The block is the core of a rover's front steering knuckle: it turns on the kingpin and carries the wheel. Two a year.

From the kingpin's axis, at axle height:
- The kingpin is 12 mm thick and stands in a bracket with a 55 mm gap.
- Two flanged bronze bushes run on it. Each is 17 mm outside, reaches 13.5 mm into the block and has a 2.5 mm flange.
- A 0.8 mm washer lies at each end, and 0.4 mm of play is wanted in all.
- The bracket's web is 23 mm inboard, and bends into the legs with a 7.5 mm inside radius. The block swings up to 34° in front of it.
- A 21 mm wheel spindle joins the outboard side at axle height. An 8 mm steering arm joins the front, its middle 13 mm higher.

A jolt lifts the wheel with 570 N, 52 mm outboard. The bushes need regrease in dusty use.

Spindle and arm are both welded on, so I want flat faces and plain weldable steel: S235 square bar, sawn a little long and faced square at both ends, since a saw cut alone is too rough for 0.4 mm of play. The stack in the bracket sets the finished length: 55 − 2 × (2.5 + 0.8) − 0.4 = 48 mm.

The section is 30 mm square with 3 mm corners. Turned, those corners reach 20 mm from the axis, so they pass the flat of the web with 3 mm to spare. The block's ends lie 3.3 mm from the legs, where the bends stand 7.5 − √(7.5² − 4.2²) = 1.3 mm proud of the web, so 1.7 mm is left there. Round the 17 mm bore at least 6.5 mm of wall remains, enough thread for an M6 grease nipple. The nipple's hole enters at mid-height, into the 21 mm of free bore between the bushes.

The jolt makes 570 N × 52 mm = 30 N m. Over about 37 mm between bush centres that is 800 N on each, or 4 MPa on the bronze. The bore is reamed after welding, since the heat would pull a finished seat out of line.

CAD program (CadQuery, mm):

```python
"""Knuckle block. A nipple in its back fills the room between the bushes with grease."""

import cadquery as cq

KNUCKLE_BORE = 17
KNUCKLE_SECTION = (30, 30, 3)
KNUCKLE_H = 48

width, depth, corner_radius = KNUCKLE_SECTION

part = (
    cq.Workplane("XY")
    .box(width, depth, KNUCKLE_H)
    .edges("|Z")
    .fillet(corner_radius)
    .faces(">Z")
    .workplane()
    .hole(KNUCKLE_BORE)
    .edges("%CIRCLE")
    .edges(cq.selectors.RadiusNthSelector(-1))
    .chamfer(0.5)
)

# Grease hole, from the bore out through the +Y wall
grease_hole = cq.Workplane("XZ").circle(6 / 2).extrude(-depth)

result = part.cut(grease_hole)
```
